A grapple's single finger has two parallel plates joined by a web; this is the rear one, and 150 are needed a year. With the jaw's pivot as datum, x towards the logs and the finger hanging: an 86 mm hub passes through at the pivot, and the tip must reach about x 130, 567 mm down. A 45 mm pin passes through at x 22, 98 mm down, and pushes with up to 115 kN. Its retainer takes M10 screws at x 24, 135 mm down, and x −15, 103 mm down. Fully open, the finger rests on a 20 mm thick stop that meets it at x −17, 122 mm above the pivot, through a frame slot 31 mm wide. An askew log can put 33 kN on this tip alone. The tip rakes soil and stones.

Raking wears the tip, so the plate is of 450 HB wear steel, laser cut to its whole outline. At 25 mm thick it leaves 3 mm a side in the frame's slot.

The finger tapers towards the tip. Where it is about 76 mm deep, 157 mm from the tip, 33 kN makes 5.2 kN m. In one plate that is 5.2 kN m / 24,000 mm³, or about 215 MPa. Further up, depth and moment grow together and the stress stays near that, as far as the 45 mm hole. There, 482 mm from the tip, 33 kN makes 15.9 kN m. The plate is 155 mm deep, but the hole lies near its inner edge and leaves 49,500 mm³, so the stress is about 320 MPa. That is the highest bending stress from the log, and still far below this steel's yield.

Above the pivot the outline rises into a horn, whose inner edge lands on the stop. The ground's push then goes into the frame.

The pivot hole is 86.4 mm, so the hub slides in for welding. The 45 mm hole is reamed after welding, when heat can't move it any more; 115 kN gives it 102 MPa of bearing pressure. Both M10 holes are tapped through.

The part in FreeCAD (millimetres):

```python
"""Rear finger plate."""

import math
import FreeCAD as App
import Part
from FreeCAD import Vector


def polar(radius, angle):
    return radius * math.cos(math.radians(angle)), radius * math.sin(math.radians(angle))


def plus(a, b):
    return a[0] + b[0], a[1] + b[1]


def bearing_of(a, b):
    """The direction from a to b, in degrees."""
    return math.degrees(math.atan2(b[1] - a[1], b[0] - a[0]))


def angle_between(a, b, across):
    """The angle of a triangle between its sides a and b."""
    return math.degrees(math.acos((a * a + b * b - across * across) / (2 * a * b)))


CUT_PLAY = 0.4  # in a laser-cut hole that takes a tube or a pilot
LEFT_PIVOT, RIGHT_PIVOT = (-235, 0), (235, -25)
LEVER, LEVER_ANGLE = 100, 98  # both jaws' levers, and where the right one points
BAR_LENGTH = 467
CYLINDER_SHUT, STROKE = 381, 160  # pin to pin with the open jaws on their stops
PIVOT_SPAN, PIVOT_SLOPE = math.dist(LEFT_PIVOT, RIGHT_PIVOT), bearing_of(LEFT_PIVOT, RIGHT_PIVOT)


def linkage(length):
    """Directions of cylinder and left lever at a length of the cylinder."""
    cylinder = PIVOT_SLOPE + angle_between(length, PIVOT_SPAN, LEVER)
    left = cylinder - angle_between(length, LEVER, BAR_LENGTH)
    return cylinder, left


LEVER_EYE = polar(LEVER, LEVER_ANGLE)
LEVER_PIN = plus(RIGHT_PIVOT, LEVER_EYE)
CYLINDER_LENGTH = math.dist(LEFT_PIVOT, LEVER_PIN)
BAR_EYE_ANGLE = linkage(CYLINDER_LENGTH)[1]
BAR_EYE = polar(LEVER, BAR_EYE_ANGLE)
SHUT_JAWS = linkage(CYLINDER_SHUT + STROKE)
BAR_PIN_TURN = SHUT_JAWS[0] + 90 - (SHUT_JAWS[1] - BAR_EYE_ANGLE)  # how the 45 mm pin and its retainer are turned: a flat on the pin faces the cylinder when the jaws are shut
LINK_D = 45
HOLDER = (25, 80, 6)
HOLDER_HOLES = 50
HOLDER_EDGE = 15
FINGER_T = 25
SINGLE_FINGER = [(-18, 106, 5), (-14, 174, 4), (-36, 174, 22), (-51, 125, 90), (-55, 48, 150), (-104, -95, 330), (-106, -290, 480),
                 (-15, -490, 370), (122, -578, 10), (139, -556, 8), (40, -428, 380), (4, -265, 290), (92, 5, 80), (45, 85, 50), (8, 84, 10), (-3, 102, 8)]
HUB_D = 86


def corner(before, point, after):
    """Start, middle and end of the arc that rounds a corner (x, y, radius)."""
    at = Vector(point[0], point[1], 0)
    a = (Vector(before[0], before[1], 0) - at).normalize()
    b = (Vector(after[0], after[1], 0) - at).normalize()
    half, radius = math.acos(a.dot(b)) / 2, point[2]
    bisector = (a + b).normalize()
    return at + a * (radius / math.tan(half)), at + bisector * (radius / math.sin(half) - radius), at + b * (radius / math.tan(half))


def outline(points):
    """A face through the points; the third number rounds that corner."""
    corners = [corner(points[k - 1], point, points[(k + 1) % len(points)]) for k, point in enumerate(points)]
    edges = []
    for (_, _, last), (start, middle, end) in zip(corners[-1:] + corners, corners):
        edges.append(Part.LineSegment(last, start).toShape())
        edges.append(Part.Arc(start, middle, end).toShape())
    return Part.Face(Part.Wire(edges))


def holes(points, d):
    return [Part.makeCylinder(d / 2, FINGER_T, Vector(x, y, 0)) for x, y in points]


HOLDER_SCREWS = [(-HOLDER_EDGE - HOLDER[0] / 2, side * HOLDER_HOLES / 2) for side in (-1, 1)]
HOLDER_TAPS = [plus(BAR_EYE, plus(polar(x, BAR_PIN_TURN), polar(y, BAR_PIN_TURN + 90))) for x, y in HOLDER_SCREWS]

part = outline(SINGLE_FINGER).extrude(Vector(0, 0, FINGER_T))
part = part.cut(holes([(0, 0)], HUB_D + CUT_PLAY) + holes([BAR_EYE], LINK_D) + holes(HOLDER_TAPS, 10))

result = part
Part.show(result)
```
